A mine robot's wheel carrier needs a member that reaches inward, so that the suspension arm and a parallel link can both hold it. Distances are from this part's inner end.

- A plug with a 25.4 mm head is welded to each end. The heads' faces are 153 mm apart; the outer plug is fixed to the carrier. The plugs' spigots will be turned to suit.
- At 47 mm a stay plate with a Ø25.6 hole supports it.
- At 104 mm an arm is welded on, its end shaped for a Ø25.4 tube.
- The arm brings a couple of 67 N m, which bends this part between the stay and the carrier, 110 mm apart.
- Mud and water, no paint wanted. Four a year.

The stay's hole and the arm's end call for a Ø25.4 round, which leaves the wall and the metal to choose. The couple enters 57 mm from the stay, so the larger bending moment is 67 × 57 / 110 = 35 N m.

With a 2.1 mm wall the section modulus is 828 mm³ and the stress 42 MPa. A 1.2 mm wall would see 66 MPa and flex 1.6 times as much. Any flex here tilts the wheel, and four welds meet on this short piece, so I take the thicker one.

304 stainless welds well and stays unpainted. The part is simply sawn to 153 mm with square ends, on which the plugs' heads seat. It has no holes: the stay slides over it, and the arm is welded to its surface.

The part in build123d (millimetres):

```python
"""Cross tube."""

from build123d import *

TUBE_D = 25.4  # arm tubes
ARM_WALL = 2.1
CARRIER_Y = 408
LINK_Y = 240
PLUG_HEAD = 4
ROD_END_W = 14
CROSS_Y = LINK_Y + ROD_END_W / 2
CROSS_L = CARRIER_Y - CROSS_Y - 2 * PLUG_HEAD
UP = (Align.CENTER, Align.CENTER, Align.MIN)
outside = TUBE_D
bore = TUBE_D - 2 * ARM_WALL
length = CROSS_L
chamfered = 0

with BuildPart() as part:
    Cylinder(outside / 2, length, align=UP)
    Hole(bore / 2)
    if chamfered:
        chamfer(part.edges().filter_by(GeomType.CIRCLE), chamfered)

result = part.part
```
